A screw actuator closes a combat robot's claw. Its rear eye is held in a steel fork, and this part joins the two.

- Fork: two cheeks, 28 mm over the outsides with a 14.2 mm slot, both bored 12 H7 in line.
- Eye: aluminium, 14 mm wide, bored 12 H7.
- Load: 3.5 kN in either direction, 4.5 kN when the claw strikes something hard.
- The eye rocks by 1.4 degrees as the claw moves.
- A tyre turns 10 mm from the outside of one cheek.
- It must not work out under blows, yet must come out without a hammer once the actuator and its fork are lifted off the robot.

The robot has two such joints, and one robot is built a year.

At 4.5 kN each cheek carries 2.25 kN. With about 7 mm between the middle of a cheek and the load in its half of the eye, the pin bends by 16 N m. Over its 168 mm³ that is about 95 MPa. Pre-hardened 42CrMo4 takes this with a wide margin and needs no heat treatment after turning.

The shank is 11.96 mm, a running fit that slides out by hand. A head 18 mm across and 3 mm thick stops it on one side. It is the flatter end, so it goes toward the tyre and leaves 7 mm.

On the other side a standard 12 mm circlip sits in a groove that starts 28.2 mm from the head, 0.2 mm more than the fork's width. The shank is 32 mm long, which leaves 2.7 mm of solid metal behind the groove. Small chamfers lead it through the three bores.

CAD program (CadQuery, mm):

```python
"""Fork pin."""

import cadquery as cq

LEAD_IN = 0.5  # chamfer of bores and shaft ends
RUN = 0.04  # play of a running or locating fit, off the shaft
FORK_FLATS = 28
PIN_D, PIN_HEAD_D, PIN_HEAD_T, PIN_GRIP, PIN_L = 12, 18, 3, FORK_FLATS + 0.2, 32
CIRCLIPS = {8: (7.6, 0.8, 3.2, 1.5), 12: (11.5, 1, 3.3, 1.8), 16: (15.2, 1, 3.7, 2.2), 20: (19, 1.2, 4, 2.6)}  # DIN 471: groove, thickness, lug, back
CIRCLIP_PLAY = 0.1


def barrel(d, z0, z1):
    """A round step on the z axis."""
    return cq.Workplane("XY", origin=(0, 0, z0)).circle(d / 2).extrude(z1 - z0)


def circlip_groove(d, z0):
    """DIN 471 groove in a shaft, from z0 upward."""
    groove, thick = CIRCLIPS[d][:2]
    z1 = z0 + thick + CIRCLIP_PLAY
    return barrel(d + 1, z0, z1).cut(barrel(groove, z0, z1))


pin = (
    barrel(PIN_HEAD_D, -PIN_HEAD_T, 0)
    .union(barrel(PIN_D - RUN, 0, PIN_L))
    .faces("<Z or >Z")
    .edges()
    .chamfer(LEAD_IN)
    .cut(circlip_groove(PIN_D, PIN_GRIP))
)

result = pin
```
